A servo motor's power receptacle has to stand clear of the frame, with room beneath it for six leads of 1.5 to 2.2 mm that loop up to its solder cups, five from a window and one from an earth screw. Measured from the receptacle's axis, the frame offers a flat face that is plain for 22.5 mm to each side, four M3 threads on a 31.75 mm square and a 22 x 17 mm window whose middle is 9 mm to the rear, with the earth screw 13 mm to one side and 6 mm to the front; the receptacle has a 41 mm square flange with the same four holes and a 31 mm round body that reaches 10 mm down with its cups. Both joints must keep out water jets, the receptacle may sit at most 30 mm above the frame, and 10,000 a year are wanted.

Every cross-section can be the same, so a sawn length of hollow 6063 extrusion does the job, with only the ends and holes machined.

The outside is 42.5 mm square and stays on the frame's plain strip. The 35 mm opening clears the 31 mm receptacle body by 2 mm at the sides and leaves 3.75 mm walls. Corner bosses carry 3.4 mm holes, so four long M3 screws hold receptacle and block together on the frame.

The height is 25.6 mm. Less the 10 mm of receptacle and cups, 15.6 mm remains for the leads to loop.

Each end is rebated 0.8 mm for a flat gasket, except for feet at the corners. The feet meet metal to metal and fix the squeeze. The gasket passes inside the screws, so the screw holes need no seal.

CAD program (CadQuery, mm):

```python
"""Connector block."""

import cadquery as cq

CLEAR = {3: 3.4, 4: 4.5, 5: 5.5}
BLOCK_W = 42.5
BLOCK_H = 24
BLOCK_R = 1
BLOCK_ROOM, BLOCK_BOSS = 35, 5.8
GASKET_GAP = 0.8
POWER = dict(flange=41, t=3.5, holes=31.75, thread=34.9, high=19.8, rear=31, pin=2.4, circle=19, pins=7, gasket=41.5, foot=2.5, cap=20.5)


def cross(side, pitch, r, height):
    """A square whose corners are cut away, at r round four screws."""
    corners = (
        cq.Workplane("XY")
        .rarray(pitch + 2 * r, pitch + 2 * r, 2, 2)
        .rect(4 * r, 4 * r)
        .extrude(height)
        .edges("|Z")
        .fillet(r)
    )
    return cq.Workplane("XY").rect(side, side).extrude(height).cut(corners)


def gasket_rebate(shell, side):
    """What is milled from a face to take a gasket, from z = 0 up. Four feet are left round the screws."""
    return cross(side + 1, shell["holes"], shell["foot"], GASKET_GAP)


def clover(room, pitch, boss, height):
    """A square opening whose corners are filled by four screw bosses."""

    def at_wall(edge):
        x, y = abs(edge.Center().x), abs(edge.Center().y)
        return min(x, y) < pitch / 2 - boss + 0.01 and max(x, y) > room / 2 - 0.1

    return cross(room, pitch, boss, height).edges("|Z").filter(at_wall).fillet(1)


height = BLOCK_H + 2 * GASKET_GAP
rebate = gasket_rebate(POWER, BLOCK_W)
screws = (
    cq.Workplane("XY")
    .rarray(POWER["holes"], POWER["holes"], 2, 2)
    .circle(CLEAR[3] / 2)
    .extrude(height)
)

result = (
    cq.Workplane("XY")
    .rect(BLOCK_W, BLOCK_W)
    .extrude(height)
    .edges("|Z")
    .fillet(BLOCK_R)
    .cut(clover(BLOCK_ROOM, POWER["holes"], BLOCK_BOSS, height))
    .cut(rebate)
    .cut(rebate.translate((0, 0, BLOCK_H + GASKET_GAP)))
    .cut(screws)
)
```
